The right wall of a wafer cassette (x outward from its inner face, y rearward from mid-depth, z up from the seat; 12 by 276 by 205 mm outside) shelves 25 steel frames every 6.34 mm from z12.5, their edges reaching x7.6, and above them has a channel for a cover, as deep, from z181.5 to z193. A ledge 92 mm long, from z193 to z195.5, lifts it with 125 N, reaching x1.5, beside M4 screws at y±29, z199; two 15 mm bars at y-33 and y109 enter 1 mm at z6 to 9, over 13 by 8.5 mm lugs with M3 screws at x5, 3.25 mm off centre; a stop takes M3 screws at y84.4, z14.9 and z160.7; 5 mm stacking pins sit at x6, y6. A 3 mm wire bail turns at x6, y-126, its ends at z11.5 and z173.5, its 37 mm arms at z2.5 and z186 resting 8° outward and 40° inward from rearward; 1,200 a year, wet cleaned.

Shelf height matters most, so the plate is sawn from an extruded 6063 comb and its slots are finish-milled together with the seating edge, then anodised. Slots 7.6 mm deep leave a 4.4 mm web, and 4.84 mm high they leave 1.5 mm teeth. The flanks flare by 0.3 mm at the mouth and the inner front edge has a 5 mm chamfer, so frames find their way in.

The front is cut away above z181.5 and below z4.5 to let the bail's arms swing. A wedge left in the lower relief stops the arm at both rests, and a half-round ridge beside each rest holds it. The parked leg lies in an outside groove 2.5 mm deep, which leaves 1.9 mm behind the slots. A second groove like it, at y-62.5, is beyond the reach of the 37 mm arms and holds nothing; it should be left out, which keeps the web there at 4.4 mm.

The bars' screw holes are blind and end at z11.5, 1 mm under the first shelf. The stop's screws pass through slot centres, so no tooth is cut. A 9 mm countersink below helps find the pin of the cassette underneath.

The model, in FreeCAD:

```python
"""Right plate."""

import FreeCAD as App
import Part
from FreeCAD import Vector
from math import asin, cos, degrees, radians, sin

depth = 276
height = 205
plate_t = 12
front, rear = -depth / 2, depth / 2
slots, pitch, first_shelf = 25, 6.34, 12.5
slot_w, slot_d = 4.84, 7.6
slot_z = [first_shelf + slot_w / 2 + i * pitch for i in range(slots)]
entry = 5  # chamfer on the inner front edge
flare, flare_l = 0.3, 8  # each flank opens towards the mouth, and leaves the tooth a blunt nose
band = 12  # full-thickness bands below and above the cover channel
channel_z = (slot_z[-1] + slot_w / 2 + band, height - band)
corner_r = 2.5  # milled inside corners
bridge_z = height - band
bridge_screw_y, bridge_screw_z = 29, 199
cbore_d, cbore_h = 8, 4.5
ledge_t = 2.5
rebate_w, rebate_d, rebate_r = 98, 2, 2.2
bar_y = (-33, 109)
bar_z = 1
bar_h = 8
flange_t = 3
core_t = 3
keel_h = bar_h - flange_t - core_t
lug_top = bar_z + keel_h + core_t
tongue, groove_w = 1, 3.6  # the flange ends in a groove along each plate, 0.3 clear above and below
groove_z = lug_top - (groove_w - flange_t) / 2
pocket_w = 20
pocket_d = 10
bar_screw_x = 5
bar_screw_pitch = 6.5
bar_hole_l = 5.5
stop_y = rear - 53.6
stop_screw_z = (slot_z[0], slot_z[-2])
csink_d = 7.1
pin_y = 6
pin_out = 5
pin_l, pin_hole_d = 12, 4.97
pin_hole_h = pin_l - pin_out  # the pin is pressed home
socket_d, socket_h, socket_csink_d = 6, 6, 9  # finds the pin of the cassette below from 2.5 aside
step_y, step_z, relief_h = -60, channel_z[0], 4.5
wire_d = 3
arm = 37
lock_x, lock_y = plate_t / 2, -126
wire_ends = (first_shelf - 1, step_z - 8)
lock_hole_d, lock_csink_d = 3.2, (7, 4)  # the lower countersink clears the wire's bend, the upper leads its end in
park_w, park_d, park_flare, park_gap = 5, 2.5, 3, 0.3
parked = degrees(asin((plate_t - park_d + wire_d / 2 + park_gap - lock_x) / arm))
shut = 40  # degrees off the plate: 10 past dead centre, so that the frames press the arm on its stop; they can slide 7
park_y = (lock_y + arm * cos(radians(parked)), step_y - park_w / 2)
wedge_z, wedge_span = 0.5, (5, 12)  # stops the lower arm at both ends of its swing
ridge_r, ridge_off, ridge_span = 1, 1.5, (5, 6.5)  # detents: the arm dips 0.5 under each, with 6 N at the leg
m3 = 3
m3_clear = 3.4
m4_clear = 4.5
X, Z = Vector(1, 0, 0), Vector(0, 0, 1)
bar_screw_y = [y + s * bar_screw_pitch / 2 for y in bar_y for s in (-1, 1)]


def beside_arm(side, along, off):
    """A point of the right plate, along the arm at rest (1 parked, -1 shut) and off its axis, away from the wedge."""
    angle = radians(parked if side > 0 else shut)
    return lock_x + side * (along * sin(angle) + off * cos(angle)), lock_y + along * cos(angle) - off * sin(angle)


wedge_outline = [beside_arm(side, along, -wire_d / 2) for side in (-1, 1) for along in wedge_span[::side]]


def prism(points, direction):
    """The polygon through the points, extruded."""
    return Part.Face(Part.makePolygon(points + points[:1])).extrude(direction)


def rounded_box(t, w, h, y, z, r):
    """A box on x = 0, centred on y and z, with its edges along x rounded."""
    box = Part.makeBox(t, w, h, Vector(0, y - w / 2, z - h / 2))
    return box.makeFillet(r, [e for e in box.Edges if e.BoundBox.XLength > t / 2])


def countersunk(d, sink_d, h, point, direction):
    """A hole with a 90 degree countersink at the point."""
    hole = Part.makeCylinder(d / 2, h, point, direction)
    return hole.fuse(Part.makeCone(sink_d / 2, 0, sink_d / 2, point, direction))


def side_plate():
    """What both plates share, drawn right-handed with the tooth tips on x = 0."""
    outline = [(0, front + entry), (entry, front), (plate_t, front), (plate_t, rear), (0, rear)]
    plate = prism([Vector(x, y, 0) for x, y in outline], Z * height)

    # frame slots and cover channel
    flank = [(rear, slot_w / 2), (front + flare_l, slot_w / 2), (front, slot_w / 2 + flare)]
    section = flank + [(y, -z) for y, z in reversed(flank)]
    cuts = [prism([Vector(0, y, mid + z) for y, z in section], X * slot_d) for mid in slot_z]
    cuts.append(Part.makeBox(slot_d, depth, channel_z[1] - channel_z[0], Vector(0, front, channel_z[0])))
    plate = plate.cut(cuts)

    # groove for the bars' tongues
    plate = plate.cut(Part.makeBox(tongue, depth, groove_w, Vector(0, front, groove_z)))
    # pockets for the bars' lugs
    plate = plate.cut([rounded_box(pocket_d, pocket_w, 2 * lug_top, y, 0, corner_r) for y in bar_y])
    # rebate for the bridge's ledge
    plate = plate.cut(rounded_box(rebate_d, rebate_w, 2 * ledge_t, 0, bridge_z, rebate_r))

    holes = []
    for y in (-bridge_screw_y, bridge_screw_y):
        point = Vector(plate_t, y, bridge_screw_z)
        hole = Part.makeCylinder(m4_clear / 2, plate_t + 1, point, -X)
        holes.append(hole.fuse(Part.makeCylinder(cbore_d / 2, cbore_h, point, -X)))
    for z in stop_screw_z:
        holes.append(countersunk(m3_clear, csink_d, plate_t + 1, Vector(plate_t, stop_y, z), -X))
    holes.append(Part.makeCylinder(pin_hole_d / 2, pin_hole_h, Vector(plate_t / 2, pin_y, height), -Z))
    holes.append(countersunk(socket_d, socket_csink_d, socket_h, Vector(plate_t / 2, pin_y, 0), Z))
    for y in bar_screw_y:  # M3
        holes.append(Part.makeCylinder(m3 / 2, bar_hole_l, Vector(bar_screw_x, y, lug_top)))
    return plate.cut(holes).removeSplitter()


plate = side_plate()

# step and relief, in which the wire's arms swing
swing_w = step_y - front
plate = plate.cut([
    rounded_box(plate_t, 2 * swing_w, 2 * (height - step_z), front, height, corner_r),
    Part.makeBox(plate_t, swing_w, relief_h, Vector(0, front, 0)),
])

# outside grooves; the leg parks in the first, which also clears the wire's bends, and never reaches the second
park_x = plate_t - park_d
grooves = [
    Part.makeBox(park_d, park_w, step_z + corner_r, Vector(park_x, y - park_w / 2, 0))
    for y in park_y
]
for z in (relief_h, step_z):
    y = park_y[0] - park_w / 2
    corners = [(y + park_flare, z), (y, z + park_flare), (y - park_flare, z), (y, z - park_flare)]
    grooves.append(prism([Vector(park_x, *corner) for corner in corners], X * park_d))
plate = plate.cut(grooves)

# blind pivot holes
plate = plate.cut([
    countersunk(lock_hole_d, lock_csink_d[0], wire_ends[0] - relief_h, Vector(lock_x, lock_y, relief_h), Z),
    countersunk(lock_hole_d, lock_csink_d[1], step_z - wire_ends[1], Vector(lock_x, lock_y, step_z), -Z),
])

# wedge between the arm's two places of rest
stops = [prism([Vector(x, y, wedge_z) for x, y in wedge_outline], Z * (relief_h - wedge_z))]
for side in (-1, 1):  # half-round detent ridges
    start, end = [Vector(*beside_arm(side, along, ridge_off), relief_h) for along in ridge_span]
    axis = (end - start).normalize()
    tip = axis * ridge_r
    out = axis.cross(Z) * ridge_r
    half = cos(radians(45))
    profile = Part.Wire([
        Part.Arc(start - tip, start + (out - tip) * half, start + out).toShape(),
        Part.LineSegment(start + out, end + out).toShape(),
        Part.Arc(end + out, end + (out + tip) * half, end + tip).toShape(),
        Part.LineSegment(end + tip, start - tip).toShape(),
    ])
    stops.append(Part.Face(profile).revolve(start, axis, 180))

# nothing stands proud of the tooth tips
envelope = Part.makeBox(plate_t, depth, height, Vector(0, front, 0))
plate = plate.multiFuse([stop.common(envelope) for stop in stops])

result = plate.removeSplitter()
Part.show(result)
```
